Fixed foot of a welding robot. Datum: swivel axis and foot plane.
- Below: four M16 on a 260 mm square, 12 mm dowels at (132, 100) and (−100, −132).
- Above: a swivel reducer's fixed carrier, 166 mm across, stands at height 82, with nine M10 threads on a 136 mm circle that open downward. Its 222 mm flange turns at heights 117 to 142, and a stop dog under it, out to radius 121, at heights 90 to 117; the turret's neck, 242 mm across, turns above it, and the turret spreads outward from 183.
- A 60 mm cable tube passes through the centre; its 69 mm collar and an O-ring lie under the carrier. Two cable bundles, 18.5 and 22 mm, come to it from the rear, through a clamp with two M5 screws from below at (−164, ±32).
- The carrier takes its grease from below, through a 6 mm hole at (−11, 47). At the swivel's zero, a 6 mm setting pin passes from the base into the turret at (148, 0).
- Rear: a 196 × 132 mm connector plate at x = −262. Left side: sockets with M32×1.5 and two M16×1.5 threads.
- A 25 mm stop pin at radius 109 takes 8 kN sideways at height 96.
- Overturning moment 2.2 kN·m.
- 3,000 a year, in a welding shop.

The base never moves, so mass costs no drive torque. Grey iron is stiff, damps vibration and casts well in sand at this volume; an aluminium base would only save weight where none is needed.

A barrel of 272 mm outside and 252 mm bore leaves 5 mm round the turning dog and neck, and a 10 mm wall. Inside, a deck 20 mm thick under the carrier takes the nine bolts from below. The barrel opens rearward under this deck into a box 200 mm wide, so cables run flat from the connectors to the centre.

The stop pin is held over 46 mm in a boss and stands free in a well above it, so that it can bend in an overrun without breaking the casting.

The pattern parts on the middle plane, with the casting on its side. Foot, deck and connector face are milled, and the carrier seat is fine-bored, since it centres the robot.

The part in CadQuery (millimetres):

```python
"""Base."""

import math
import cadquery as cq

STOCK, DRAFT, LEAD = 3, 1.2, 0.6  # machining stock, sand draft, lead-in chamfer
PITCH = {5: 0.8}
TAP_DRILL = {5: 4.2}
CLEAR = {5: 5.5, 10: 11, 16: 18}
GLAND = {1.5: (4.2, 1.15), 2: (5.2, 1.55)}  # an O-ring's recess by its cord: diameter over the ring's bore, depth; it squeezes by 23 % and is three quarters full
PLUG_THREAD, PORT_THREAD = (10, 1), (16, 1.5)  # ISO 261 fine threads of the grease plug, and of the gas port and feeder socket
POINT = math.tan(math.radians(20)) / 2  # a 140 degree drill point, in diameters
WAY = {"-X": (-1, 0, 0), "+Y": (0, 1, 0), "+Z": (0, 0, 1), "-Z": (0, 0, -1)}
PLANES = {"X": "YZ", "Y": "XZ", "Z": "XY"}


def polar(r, angle, at=(0, 0)):
    return at[0] + r * math.cos(math.radians(angle)), at[1] + r * math.sin(math.radians(angle))


def ring(d, count, first=0, at=(0, 0)):
    return [polar(d / 2, first + 360 * k / count, at) for k in range(count)]


def grid(du, dv, at=(0, 0)):
    return [(at[0] + a * du / 2, at[1] + b * dv / 2) for a, b in ((1, 1), (-1, 1), (-1, -1), (1, -1))]


def disc(d, at=(0, 0)):
    return [(*at, d / 2)]


def cornered(*corners):
    """The outline through corners (u, v) or (u, v, fillet radius)."""
    if sum(a[0] * b[1] - a[1] * b[0] for a, b in zip(corners, corners[1:] + corners[:1])) < 0:
        corners = corners[::-1]
    points, out = [complex(*c[:2]) for c in corners], []
    for k, p in enumerate(points):
        a, b = p - points[k - 1], points[(k + 1) % len(points)] - p
        a, b = a / abs(a), b / abs(b)
        r = math.copysign(corners[k][2] if len(corners[k]) > 2 else 0, (b / a).imag)
        centre = p + 1j * r * (a + b) / (1 + (b / a).real)
        out.append((centre.real, centre.imag, r))
    return out


def oblong(u0, u1, v0, v1, r=0):
    return cornered((u0, v0, r), (u1, v0, r), (u1, v1, r), (u0, v1, r))


def arcs(outline, inset=0):
    """(start, middle, end, turn) of each corner, as complex numbers; turn is 1, -1, or 0 where it is sharp."""
    centres = [complex(*c[:2]) for c in outline]
    normals, out = [], []
    for k, c in enumerate(centres):
        step = c - centres[k - 1]
        lean = (outline[k - 1][2] - outline[k][2]) / abs(step)
        normals.append(step / abs(step) * complex(lean, -math.sqrt(max(1 - lean * lean, 0))))
    for c, (_, _, radius), a, b in zip(centres, outline, normals, normals[1:] + normals[:1]):
        turn, r = math.copysign(1, radius or (b / a).imag), radius - inset
        if r * turn < 1e-6:
            p = c + r * (a + b) / max(1 + (b / a).real, 1e-6)
            out.append((p, p, p, 0))
        else:
            swept = turn * math.degrees(math.atan2((b / a).imag, (b / a).real)) % 360
            out.append((c + r * a, c + r * a * complex(*polar(1, turn * swept / 2)), c + r * b, turn))
    return out


def xyz(axis, level, u, v):
    return {"X": (level, u, v), "Y": (u, level, v), "Z": (u, v, level)}[axis[-1]]


def sketch(outline, axis="Z", level=0, inset=0):
    """The outline as a closed wire square to an axis."""
    plane = cq.Workplane(PLANES[axis], origin=xyz(axis, level, 0, 0))
    if len(outline) == 1:
        u, v, r = outline[0]
        return plane.moveTo(u, v).circle(r - inset)
    corners = arcs(outline, inset)
    end = corners[0][2]
    wire = plane.moveTo(end.real, end.imag)
    for start, middle, following, turn in corners[1:] + corners[:1]:
        if abs(start - end) > 1e-5:
            wire = wire.lineTo(start.real, start.imag)
        if turn:
            wire = wire.threePointArc((middle.real, middle.imag), (following.real, following.imag))
        end = following
    return wire.close()


def prism(outline, axis, start, end, draft=0, edge=0):
    """The outline extruded along an axis, with draft toward its end and a radius on the end's edges."""
    if draft:
        inset = abs(end - start) * math.tan(math.radians(draft))
        wires = [sketch(outline, axis, start).val(), sketch(outline, axis, end, inset).val()]
        body = cq.Workplane(obj=cq.Solid.makeLoft(wires, True))
    else:
        # the XZ workplane looks along -Y
        body = sketch(outline, axis, start).extrude(start - end if axis == "Y" else end - start)
    if edge:
        body = body.faces((">" if end > start else "<") + axis).edges().fillet(edge)
    return body


def spun(*profile):
    """Corners (radius, height[, fillet]) revolved about Z."""
    return sketch(cornered(*profile), "Y").revolve(360, (0, 0), (0, 1))


def seat(up, level, at=(0, 0)):
    """The place of a piece that stands on a face: its z looks the way of the face."""
    return cq.Location(cq.Plane(origin=xyz(up, level, *at), xDir=xyz(up, 0, 1, 0), normal=WAY[up]))


def placed(tool, up, level, points):
    return cq.Workplane().newObject([tool.val().moved(seat(up, level, p)) for p in points])


def flat(up, level, outline, height=2 * STOCK):
    return prism(outline, up[-1], level, level + height * int(up[0] + "1"))


def bore(up, level, at, d, depth, fit=False):
    r = d / 2
    mouth = [(r + LEAD + 0.5, 0.5), (r, -LEAD)] if fit else [(r, 0.5)]
    return placed(spun((0, 0.5), *mouth, (r, -depth), (0, -depth)), up, level, [at])


def gland(up, level, at, d, cord, depth=0):
    return bore(up, level, at, d + GLAND[cord][0], depth or GLAND[cord][1])


def spot(up, level, points, d, height=2 * STOCK):
    return placed(spun((0, height), (d / 2, height), (d / 2, 0), (0, 0)), up, level, points)


def drill(up, level, points, d, depth, core=0, beyond=0):
    """Pointed holes; with core, a narrower drill goes beyond the depth."""
    step = [(d / 2, -depth), (core / 2, -depth)] if core else []
    core = core or d
    end = depth + beyond
    tool = spun((0, 1), (d / 2, 1), *step, (core / 2, -end), (0, -end - core * POINT))
    return placed(tool, up, level, points)


def ream(up, level, points, d, depth):
    return drill(up, level, points, d, depth, round(d - (0.2 if d < 13 else 0.5), 1), 1.5)


def tap(up, level, points, d, depth, fine=0):
    return drill(up, level, points, d, depth, d - fine if fine else TAP_DRILL[d], 2 * (fine or PITCH[d]))


def cross_section(z, x0, x1, y0, y1):
    """The nearly elliptic outline at height z. Both halves lean in from y = 0 by the draft."""
    x, half, edges = (x0 + x1) / 2, (x1 - x0) / 2, []
    for high in (y1, y0):
        lean = math.tan(math.radians(1.5)) * abs(high)
        turns = [k * math.pi / 400 for k in range(401)]
        fine = [complex(x + (half - lean * math.sin(t)) * math.cos(t), high * math.sin(t)) for t in turns]
        fine[-1] = complex(x0, 0)
        run = [0]
        for a, b in zip(fine, fine[1:]):
            run.append(run[-1] + abs(b - a))
        points = [fine[0]]
        for k in range(1, 12):
            s = run[-1] * k / 12
            i = sum(r <= s for r in run) - 1
            points.append(fine[i] + (fine[i + 1] - fine[i]) * ((s - run[i]) / (run[i + 1] - run[i])))
        points.append(fine[-1])
        ways = [cq.Vector(-lean, way * high, 0).normalized() * (run[-1] / 12) for way in (1, -1)]
        edges.append(cq.Edge.makeSpline([cq.Vector(p.real, p.imag, z) for p in points], tangents=ways, parameters=list(range(13)), scale=False))
    return cq.Wire.assembleEdges(edges)


def evened(rows, count):
    """Rows at even steps, on curves that pass through the given ones and never overshoot them."""
    steps = [math.hypot(b[0] - a[0], max(abs(v - u) for u, v in zip(a[1:], b[1:]))) for a, b in zip(rows, rows[1:])]
    rates = [[(v - u) / h for u, v in zip(a, b)] for a, b, h in zip(rows, rows[1:], steps)]
    slopes = [rates[0], *([2 * p * q / (p + q) if p * q > 0 else 0 for p, q in zip(a, b)] for a, b in zip(rates, rates[1:])), rates[-1]]
    out = []
    for i in range(count):
        s, k = i * sum(steps) / (count - 1), 0
        while k < len(steps) - 1 and s > steps[k]:
            s, k = s - steps[k], k + 1
        t, h = s / steps[k], steps[k]
        out.append([(1 + 2 * t) * (1 - t) ** 2 * a + t * (1 - t) ** 2 * h * p + t * t * (3 - 2 * t) * b + t * t * (t - 1) * h * q for a, b, p, q in zip(rows[k], rows[k + 1], slopes[k], slopes[k + 1])])
    return out


def flowing(rows, count=14):
    """A smooth solid through rows (z, x0, x1, y0, y1)."""
    return cq.Workplane(obj=cq.Solid.makeLoft([cross_section(*r) for r in evened(rows, count)]))


SWIVEL_CARRIER, SWIVEL_OUTPUT_BOLTS = 166, (136, 9)
ZERO_PIN = 6
FOOT, FOOT_T, FOOT_BOLTS = 300, 20, grid(260, 260)
LOCATING_HOLES = [(132, 100), (132, -100), (-100, 132), (-100, -132)]
FOOT_PIN_D = 12
BASE_TOP, BASE_BORE, DECK_UNDER, DECK_TOP, PANEL_X = 180, 252, 62, 82, -262
BASE_ROWS = [(12, -136, 136, -136, 136), (70, -136, 136, -136, 136), (112, -146, 136, -136, 136), (150, -170, 137, -137, 137), (BASE_TOP + STOCK, -186, 138, -139, 139)]
BOX_UNDER, BOX_FLOOR = 4, 14
BOX_SIDE, BOX_W, PANEL_Z = oblong(PANEL_X - 5, -80, BOX_UNDER, 142, 6), 200, 73
PANEL_SCREWS = [*grid(180, 116, (0, PANEL_Z)), *ring(116, 2, 90, (0, PANEL_Z))]
BOX_STEP_X = -190
BOX_STEP = 4
CABLE_TUBE_D, SWIVEL_ZERO_AT = 60, (148, 0)
BASE_CLAMP_AT = (-164, 0)
BASE_CLAMP_SCREWS = ring(64, 2, 90, BASE_CLAMP_AT)
WELD_PORT_Y = 102
WELD_THREAD = (32, 1.5)
WELD_SOCKET_AT, GAS_PORT_AT, FEEDER_SOCKET_AT = ((-216, z) for z in (42, 83, 113))
STOP_PIN_R = 109
STOP_PIN_D = 25
STOP_WELL_Z = 46
STOP_WELL_ANGLE = 17
STOP_WELL = [(*polar(STOP_PIN_R, -STOP_WELL_ANGLE), 16), (0, 0, STOP_PIN_R + 16), (*polar(STOP_PIN_R, STOP_WELL_ANGLE), 16), (0, 0, 16 - STOP_PIN_R)]
STOP_BOSS = cornered((80, -50, 10), (130, -81), (130, 81), (80, 50, 10))
GREASE_WAY_AT, GREASE_WAY_D, GREASE_WAY_Z, BASE_PLUG_Y = (-11, 47), 6, 72, 133  # new grease enters under the reducer, and pushes the old out of the turret's vent
BASE_EARTH_X, BASE_EARTH_AT = -155, (-30, 108)
BASE_CUTS = [
    # foot
    flat("-Z", 0, oblong(-185, 185, -165, 165, 30), 8),
    # deck underside
    flat("-Z", DECK_UNDER, disc(156)),
    # foot bolts
    drill("-Z", 0, FOOT_BOLTS, CLEAR[16], 26),
    # locating holes
    ream("-Z", 0, LOCATING_HOLES, FOOT_PIN_D, 26),
    # carrier bolts
    drill("-Z", DECK_UNDER, ring(*SWIVEL_OUTPUT_BOLTS), CLEAR[10], 28),
    # stop pin
    ream("-Z", 0, [(STOP_PIN_R, 0)], STOP_PIN_D, STOP_WELL_Z + 2),
    # harness clamp
    drill("-Z", BOX_UNDER, BASE_CLAMP_SCREWS, CLEAR[5], BOX_FLOOR - BOX_UNDER + 1),
    # rim
    flat("+Z", BASE_TOP, [(10, 0, 150), (-50, 0, 146)]),
    # deck
    flat("+Z", DECK_TOP + 3, disc(240)),
    # carrier seat
    bore("+Z", DECK_TOP + 3, (0, 0), SWIVEL_CARRIER, 3, True),
    # cable tube O-ring
    gland("+Z", DECK_TOP, (0, 0), 64, 2, 5),  # the ring lies between the tube's collar and the carrier
    # tube seat
    bore("+Z", DECK_TOP - 5, (0, 0), CABLE_TUBE_D, 16, True),
    # foot bolt seats
    spot("+Z", FOOT_T, FOOT_BOLTS, 32),
    # grease way O-ring
    gland("+Z", DECK_TOP, GREASE_WAY_AT, 18, 1.5),
    # grease riser
    drill("+Z", DECK_TOP, [GREASE_WAY_AT], GREASE_WAY_D, DECK_TOP - GREASE_WAY_Z),
    # zero pin
    ream("+Z", BASE_TOP, [SWIVEL_ZERO_AT], ZERO_PIN, 20),
    # grease way
    drill("+Y", BASE_PLUG_Y, [(GREASE_WAY_AT[0], GREASE_WAY_Z)], 9, BASE_PLUG_Y - GREASE_WAY_AT[1] + GREASE_WAY_D / 2),
    # swivel fill plug
    spot("+Y", BASE_PLUG_Y, [(GREASE_WAY_AT[0], GREASE_WAY_Z)], 16),
    tap("+Y", BASE_PLUG_Y, [(GREASE_WAY_AT[0], GREASE_WAY_Z)], PLUG_THREAD[0], 10, PLUG_THREAD[1]),
    # welding socket seat
    spot("+Y", WELD_PORT_Y, [WELD_SOCKET_AT], 44),
    # gas port and feeder socket seats
    spot("+Y", WELD_PORT_Y, [GAS_PORT_AT, FEEDER_SOCKET_AT], 26),
    # welding socket
    tap("+Y", WELD_PORT_Y, [WELD_SOCKET_AT], WELD_THREAD[0], 14, WELD_THREAD[1]),
    # gas port and feeder socket
    tap("+Y", WELD_PORT_Y, [GAS_PORT_AT, FEEDER_SOCKET_AT], PORT_THREAD[0], 14, PORT_THREAD[1]),
    # connector face
    flat("-X", PANEL_X, oblong(-125, 125, -20, 165, 26)),
    # earth seat
    spot("-X", BASE_EARTH_X, [BASE_EARTH_AT], 22),
    # earth
    tap("-X", BASE_EARTH_X, [BASE_EARTH_AT], 5, 12),
    # connector plate
    tap("-X", PANEL_X, PANEL_SCREWS, 5, 9),
]


def at_foot_of_wall(e):
    middle = e.positionAt(0.5)
    return FOOT_T < middle.z < FOOT_T + 6 and abs(math.hypot(middle.x, middle.y) - BASE_ROWS[0][2]) < 1.5


def base_outside():
    half = FOOT / 2
    body = (
        prism(cornered((half + 2, 0), (half - 1.5, half, 16), (1.5 - half, half, 16), (-half - 2, 0), (1.5 - half, -half, 16), (half - 1.5, -half, 16)), "Z", -8, 30)
        .intersect(prism(cornered((0, -5.8), (half + 1, -2.6), (half + 1, FOOT_T + 1, 5), (0, FOOT_T + 4.5), (-half - 1, FOOT_T + 1, 5), (-half - 1, -2.6)), "X", -160, 160))
        .union(flowing(BASE_ROWS))
    )
    for side in (1, -1):
        body = (
            body.union(prism(BOX_SIDE, "Y", 0, side * BOX_W / 2, DRAFT, 3))
            .union(prism(oblong(PANEL_X + 1, BOX_STEP_X, 10, 136, 6), "Y", side * (BOX_W / 2 - 1), side * (BOX_W / 2 + BOX_STEP), 20, 2))
            .union(prism(oblong(128, SWIVEL_ZERO_AT[0] + 8, BASE_TOP - 18, BASE_TOP + STOCK - 0.5, 2), "Y", 0, side * 12, DRAFT))  # zero lug
        )
    return body.edges().filter(at_foot_of_wall).fillet(8)


def base_room():
    r = BASE_BORE / 2
    return (
        spun((0, -10), (r, -10), (r, DECK_UNDER - STOCK, 5), (26, DECK_UNDER - STOCK), (26, DECK_TOP + 2 * STOCK), (r, DECK_TOP + 2 * STOCK, 5), (r, BASE_TOP + 8), (0, BASE_TOP + 8))
        .union(prism(oblong(-91, 91, BOX_FLOOR, 132, 12), "X", PANEL_X + 13, -150))
        .union(prism(oblong(-82, 82, 23, 123, 6), "X", PANEL_X - 10, PANEL_X + 14))
        .union(prism(oblong(-70, 70, 15, 56, 8), "X", -151, -95))
        .cut(prism(disc(16, BASE_EARTH_AT), "X", -149, BASE_EARTH_X - STOCK))
        .cut(prism(STOP_BOSS, "Z", -STOCK, DECK_UNDER))
        .union(prism(STOP_WELL, "Z", DECK_TOP + 12, STOP_WELL_Z, edge=2))
    )


base = base_outside().cut(base_room())
for cut in BASE_CUTS:
    base = base.cut(cut, clean=False)

result = base
```
